We need a holder for the lithium cell above a toy car's main board. Heights count from the board's top face, the nose points to -y, mm.

- Cell: 20.5 wide, 32 long, 6.2 thick, 6.5 g, centred at x 0, y 15. It warms up and may swell.
- Foam under the roof holds it down. The foam's free underside is at height 9, and the cell should squeeze it by 2.
- Two pegs, 1.4 across and 1.5 tall, stand at (9.2, 2) and (-9.2, 29).
- Two 1.7 mm screws with 3.2 heads at (5.5, 17) and (-5.5, 24) clamp holder and board; they must not touch the cell.
- A charging socket, 7.5 wide and 2.6 high, sits at the board's rear edge, x 0.
- Posts begin at x ±14.5; the shell's rear wall is at y 34.
- 30,000 a year.

The foam fixes the height: the cell's top belongs at 11, so its underside lies at 4.8. A 1 mm floor then has its lower face at 3.8, clear of the charging socket.

The tray is moulded in ABS, with walls about 1 mm thick that end 4 mm above the floor's lower face. It leaves 0.4 mm round the cell for swelling and is open on top, where the foam can give. Three windows in the floor let air to the cell.

Both screws lie under the cell, so each sits at the bottom of a cup that reaches down to the board. Its floor is 1.1 mm thick, and the head stays more than 2 mm below the cell.

Two hollow feet slip over the pegs and locate the tray before the screws go in. Two more stand at the rear, one on each side of the charging socket. Everything draws straight up or down, so the tool has no slides.

The model, in CadQuery:

```python
"""Cell tray. z counts from the ground; the main board's top face, height 0 in the brief, lies at z = 23.8."""

import cadquery as cq

DRAFT = 1
PEG_D = 1.4
CLEAR_D = 1.9
TRAY_POSTS = [(5.5, 17), (-5.5, 24)]
BOARD_PEGS = [(9.2, 2), (-9.2, 29)]
BOARD_T = 0.8
MAIN_Z = 23
MAIN_TOP = MAIN_Z + BOARD_T
CELL_W = 20.5
CELL_L = 32
CELL_Y = 15
CELL_PLAY = 0.4
TRAY_Z, TRAY_WALL, TRAY_H, CUP_D = 27.6, 1, 4, 5.8


def level(z, x=0, y=0):
    return cq.Workplane("XY", origin=(x, y, z))


def plan(outline, z=0, inset=0):
    half, front, rear, radius = outline
    sketch = (
        cq.Sketch()
        .rect(2 * (half - inset), rear - front - 2 * inset)
        .vertices()
        .fillet(radius - inset)
    )
    return level(z, y=(front + rear) / 2).placeSketch(sketch)


def patch(z, u0, u1, v0, v1):
    """A rectangle on a plane, given by its edges."""
    return level(z, (u0 + u1) / 2, (v0 + v1) / 2).rect(abs(u1 - u0), abs(v1 - v0))


def cones(places, z0, z1, d0, d1):
    """Drafted bosses or core pins, d0 across at z0 and d1 at z1."""
    cone = cq.Solid.makeCone(d0 / 2, d1 / 2, z1 - z0)
    return level(z0).pushPoints(places).eachpoint(lambda loc: cone.moved(loc), True)


TRAY_RIM = CELL_PLAY + TRAY_WALL + 0.15
TRAY = (CELL_W / 2 + TRAY_RIM, CELL_Y - CELL_L / 2 - TRAY_RIM, CELL_Y + CELL_L / 2 + TRAY_RIM, 1.7)
TRAY_FLOOR, CUP_FLOOR = TRAY_Z + TRAY_WALL, MAIN_TOP + 1.1

tray = plan(TRAY, TRAY_Z).extrude(TRAY_H, taper=DRAFT)
tray = tray.cut(plan(TRAY, TRAY_Z + TRAY_H, TRAY_WALL + 0.15).extrude(TRAY_WALL - TRAY_H, taper=0.7))
for window in ((-8.5, 6, 1.5, 11.5), (-8.5, 1, 13, 19.5), (-1, 8.5, 21.5, 29)):  # air round the cell
    tray = tray.cut(patch(TRAY_Z, *window).extrude(TRAY_WALL).edges("|Z").fillet(1.5))

tray = (
    tray
    .union(cones(BOARD_PEGS, MAIN_TOP, TRAY_Z, 3.4, 3.55))  # feet that take the pegs
    .cut(cones(BOARD_PEGS, MAIN_TOP, TRAY_Z, PEG_D + 0.15, PEG_D + 0.05))
    .cut(cones(BOARD_PEGS, MAIN_TOP, MAIN_TOP + 0.3, PEG_D + 0.7, PEG_D + 0.1))
    .union(cones(TRAY_POSTS, MAIN_TOP, TRAY_Z, CUP_D - 0.2, CUP_D))
    .cut(cones(TRAY_POSTS, CUP_FLOOR, TRAY_FLOOR, 3.6, 3.8))
    .cut(level(MAIN_TOP).pushPoints(TRAY_POSTS).circle(CLEAR_D / 2).extrude(2))
)
for side in (1, -1):  # feet on both sides of the USB socket
    foot = patch(TRAY_Z, side * 5, side * 7.5, TRAY[2] - 1.2, TRAY[2])
    tray = tray.union(foot.extrude(MAIN_TOP - TRAY_Z, taper=DRAFT))

result = tray
```
